The hood's gas spring needs a fixed point for its lower eye, inboard of the post that carries the side panels.

Datum: the post's inner face, at the height of the eye's centre. The post is 6 mm mild steel, 70 wide, and its top edge is 15 above the datum. Two M6 panel screws poke through it 23 to either side and 3 higher. The eye is 10 wide, and its middle must lie 47.7 from the post's face to line up with the hood's lug. It turns on a stock shoulder screw: shoulder 10 x 12, thread M8 x 13. The spring always pushes across the screw: with 220 N when the hood is open, and with about 270 N when it is shut and the spring is pressed in. The bay is warm and sometimes wet. One per machine, 60 a year.

The eye sits well away from the post, so a round spacer has to bridge the gap and take the screw. It is 20 mm round bar in S235, sawn to 42.4 long, tapped M8 in one end and welded to the post by the other. That length leaves 0.3 mm between the eye and the boss, with the rest of the play under the screw's head.

With the hood shut, the spring's 270 N acts 47.7 mm from the post: 12.9 N m, or 16 MPa in a 20 mm bar. Strength would allow less; the diameter leaves 6 mm of steel round the thread and gives the weld a fair length. It still leaves 5 mm to the post's top edge and clears the panel screws. The thread is 16 deep for a 13 mm screw, with the drill going further to clear the tap.

The part in build123d (millimetres):

```python
"""Stay boss. The origin lies in the face of the tapped end; z runs toward the post, whose inner face is at z = 42.4."""

from functools import cache
from build123d import *

FRAME_W = 700
FRAME_T = 5
WALL = FRAME_W / 2 - FRAME_T
POST_T = 6
STAY_X = 286
STAY_EYE_W = 10
METRIC = {3: (0.5, 5.5, 2, 2.4, 7, 0.5), 5: (0.8, 8, 3.5, 4.7, 10, 1), 6: (1, 10, 4, 5.2, 12, 1.6), 8: (1.25, 13, 5.3, 6.8, 16, 1.6), 10: (1.5, 16, 6.4, 8.4, 20, 2),
          12: (1.75, 18, 7.5, 10.8, 24, 2.5), 14: (2, 21, 8.8, 12.8, 28, 2.5), 16: (2, 24, 10, 14.8, 30, 3), 20: (2.5, 30, 12.5, 18, 37, 3), 24: (3, 36, 15, 21.5, 44, 4)}
UP = (0, 0, 1)
LEFT = (1, 0, 0)
AFT = (0, 1, 0)
STANDING = (Align.CENTER, Align.CENTER, Align.MIN)


def toward(at, way, x=None):
    """A place whose z axis points that way."""
    return Location(Plane(origin=at, z_dir=way, x_dir=x or (AFT if abs(way[0]) > 0.9 else LEFT)))


def boss(d, at, way, length, mode=Mode.ADD):
    with Locations(toward(at, way)):
        Cylinder(d / 2, length, align=STANDING, mode=mode)


def bore(d, at, way, depth):
    boss(d, at, way, depth, Mode.SUBTRACT)


def drilled(d, at, way, depth):
    """A blind hole with the drill's point."""
    bore(d, at, way, depth)
    with Locations(toward(at, way) * Pos(0, 0, depth)):
        Cone(d / 2, 0, 0.3 * d, align=STANDING, mode=Mode.SUBTRACT)


def tapped(d, at, way, depth):
    """A blind thread, drilled three pitches deeper."""
    bore(d, at, way, depth)
    drilled(d - METRIC[d][0], at, way, depth + 3 * METRIC[d][0])


STAY_BOSS_L = WALL - POST_T - STAY_X - STAY_EYE_W - 0.6


@cache
def make_stay_boss():
    with BuildPart() as stud:
        Cylinder(10, STAY_BOSS_L, align=STANDING)
        tapped(8, (0, 0, 0), UP, 16)
    return stud.part


result = make_stay_boss()
```
